A motor's stray field would disturb the angle sensor and circuits on the board behind it. A screen is needed between them, in a pocket of the aluminium plate that separates the two.
- Pocket: 3.5 mm deep, 56 mm across, with four round-ended bays, 10 wide, on a centre line of radius 28.5. The centre line runs from 97° to 133°, 167° to 198°, 232° to 308° and 342° to 63°.
- Board: closes the pocket; its parts need 3 mm of the depth.
- Middle: a 19.5 mm opening must stay free for a turning magnet holder and its spanner.
- Motor leads: come through a slot in the plate, 16 x 7 mm, long side across the x axis, centred at x = 28.5.
- Dry, up to 85 °C.
- 1,200 a year.

Only 0.5 mm of depth is left once the board's parts have their 3 mm, so the shield is a flat 0.5 mm sheet. Soft DC01 steel draws in the stray field, which aluminium lets through. Zinc plating keeps it from rusting.

The outline follows the pocket with 0.4 mm of play all round. It therefore covers the four bays as well as the middle, and drops in only one way round. Epoxy in the gap round the rim holds it against the pocket's floor and takes none of the depth. Loose, it would drop onto the board's parts and short them. A laser cuts such an outline without tooling, which suits 1,200 a year.

The centre hole is 20.3 mm across, 0.4 mm more on each side than the 19.5 mm opening. At the leads the sheet is cut away from x = 24.6 outward, 16.8 mm wide with rounded corners. The cut is open to the rim, so no strip of steel lies outside the wires.

The hole and the cut are larger than the openings because of the play: at the openings' own size, a sheet that sits 0.4 mm off centre would cover up to 0.4 mm of the middle opening and of the lead slot.

CAD program (OpenSCAD, mm):

```openscad
// Magnetic shield.

$fn = 180;

BOARD_ROOM_D = 67;
EAR_D = 56;
EAR_GAP_W = 10;
EAR_ARC = 17;
PLATE_BORE = 19.5;
// the slot lies on the x axis, and passes the motor plug
LEAD_R = 28.5;
LEAD_SLOT_L = 16;
LEAD_SLOT_W = 7;
// the hole and the lead cut are larger by the play too
SHIELD_T = 0.5;
SHIELD_PLAY = 0.4;
BOARD_SCREW_ANGLES = [80, 150, 215, 325];

// First and last angle of each pocket between the ears that carry the board.
function ear_gaps() =
    let (ears = concat(BOARD_SCREW_ANGLES, [BOARD_SCREW_ANGLES[0] + 360]))
    [for (i = [0 : len(ears) - 2]) [ears[i] + EAR_ARC, ears[i + 1] - EAR_ARC]];

function arc(r, first, last) =
    let (n = ceil(abs(last - first) / 360 * $fn))
    [for (i = [0 : n]) let (a = first + (last - first) * i / n) r * [cos(a), sin(a)]];

// Slot of width w with round ends, along an arc of radius r.
module slot_arc(r, w, first, last) {
    polygon(concat(arc(r + w / 2, first, last), arc(r - w / 2, last, first)));
    for (a = [first, last])
        rotate(a) translate([r, 0]) circle(d = w);
}

// Outline of the room between the board and the rear plate's web.
module board_room(play = 0) {
    circle(r = EAR_D / 2 - play);
    for (gap = ear_gaps())
        slot_arc((BOARD_ROOM_D - EAR_GAP_W) / 2, EAR_GAP_W - 2 * play, gap[0], gap[1]);
}

module lead_cut() {
    r = LEAD_SLOT_W / 2 + SHIELD_PLAY;
    w = LEAD_SLOT_L + 2 * SHIELD_PLAY;
    translate([LEAD_R - r, -w / 2])
        offset(r = r) offset(delta = -r)
            square([LEAD_SLOT_L, w]);
}

module shield() {
    linear_extrude(height = SHIELD_T)
        difference() {
            board_room(SHIELD_PLAY);
            circle(r = PLATE_BORE / 2 + SHIELD_PLAY);
            lead_cut();
        }
}

shield();
```
